On a press tool, a setter turns a knob to change the height of a crimping blade. This shaft turns with the knob and takes the blade's upward push into the ram. Distances run rearwards from the ram's front face.

- Ten settings, 0.05 mm apart; no rest between settings.
- Push: 5 kN each stroke, 15 kN if the press stalls. It must not turn the shaft.
- The push comes through a flat-topped block, from 3.05 to 8.55 mm, whose top lies 5.35 to 5.80 mm below the shaft's axis.
- Ram bore: 12 mm to a depth of 20.5 mm, then 8 mm to 33.5 mm; behind that, 2.4 mm of free depth.
- The knob has a 6 mm bore, 9 mm deep, and takes an M3 screw; it starts 0.1 mm in front of the ram.
- A sprung 3 mm ball presses from the side at 27 mm.
- 1,000 a year; greased.

Ten flats, 36° apart, lie 5.35 to 5.80 mm from the axis. A flat on a flat block has no tendency to turn, which a spiral cam would have. The narrowest flat is 2.6 mm wide, so a stall gives 15,000 / (2.6 × 5.5) = 1,050 MPa. That calls for hardened tool steel: O1, turned, milled on the flats, hardened and ground.

The flats run from 2.5 to 9.5 mm, a little beyond the block. Full 11.97 mm diameter remains in front and behind and bears in the bore.

On the 7.97 mm journal, ten conical dimples are made with a 2.5 mm drill. The circumference is 25 mm, so they all but adjoin and leave the ball only about 0.1 mm of land between them. A groove at 33.5 mm takes a clip against the ram. The front stub is 6.03 mm, a press fit in the knob, with an M3 thread.

CAD program (CadQuery, mm):

```python
"""Conductor shaft."""

import cadquery as cq

PITCH = 0.5  # ISO metric coarse, M3
FINE = 0.03
TIGHT = 0.03
EDGE, DRILL_POINT = 0.5, 0.3

CLIP_Y = 33.5
CLIP_GROOVE_D = 6
CLIP_GROOVE_W = 0.75
CAM_D, JOURNAL_D, STUB_D, STUB_L, SHAFT_Y = 12, 8, 6, 8, (-0.1, 35.6)
HIGHEST_FLAT = 5.8  # from the dial's axis
DETENT_Y = 27
DIMPLE_DEPTH = 0.15

CLICKS = 10
STEP = 0.05
FLATS = (2.5, 9.5)  # from and to, along the shaft
CAM_END = 20
DIMPLE = 2.5  # drill whose points adjoin round the journal

SCREW_D, SCREW_DEPTH = 3, 5.5  # dial screw


def flat(click):
    return HIGHEST_FLAT - (CLICKS // 2 - 1 - click) % CLICKS * STEP


start, end = SHAFT_Y
stub, cam, journal = STUB_D + TIGHT, CAM_D - FINE, JOURNAL_D - FINE

shaft = (
    cq.Workplane("XZ")
    .polyline([
        (0, start - STUB_L),
        (STUB_D / 2 - 0.3, start - STUB_L),
        (stub / 2, start - STUB_L + 0.8),
        (stub / 2, start),
        (cam / 2, start),
        (cam / 2, CAM_END),
        (journal / 2, CAM_END),
        (journal / 2, end - EDGE),
        (JOURNAL_D / 2 - EDGE, end),
        (0, end),
    ])
    .close()
    .revolve(360, (0, 0, 0), (0, 1, 0))
)

clip_groove = (
    cq.Workplane("XY", origin=(0, 0, CLIP_Y))
    .circle(JOURNAL_D / 2)
    .circle(CLIP_GROOVE_D / 2)
    .extrude(CLIP_GROOVE_W)
)
shaft = shaft.cut(clip_groove)

for click in range(CLICKS):
    block = (
        cq.Workplane("XY")
        .box(CAM_D, CAM_D - flat(click), FLATS[1] - FLATS[0], centered=(True, False, False))
        .translate((0, flat(click), FLATS[0]))
        .rotate((0, 0, 0), (0, 0, 1), 360 * click / CLICKS)
    )
    shaft = shaft.cut(block)

# dial screw
mouth = cq.Workplane("XY", origin=(0, 0, start - STUB_L))
shaft = shaft.cut(mouth.circle(SCREW_D / 2).extrude(SCREW_DEPTH))
shaft = shaft.cut(mouth.circle((SCREW_D - PITCH) / 2).extrude(SCREW_DEPTH + 2 * PITCH))

# dimples
bottom = JOURNAL_D / 2 - DIMPLE_DEPTH
drill = (
    cq.Workplane("XY", origin=(0, 0, DETENT_Y))
    .polyline([
        (JOURNAL_D / 2 + EDGE, 0),
        (JOURNAL_D / 2 + EDGE, DIMPLE / 2),
        (bottom, DIMPLE / 2),
        (bottom - DRILL_POINT * DIMPLE, 0),
    ])
    .close()
    .revolve(360, (0, 0, 0), (1, 0, 0))
)
for k in range(CLICKS):
    shaft = shaft.cut(drill.rotate((0, 0, 0), (0, 0, 1), 360 * k / CLICKS))

result = shaft
```
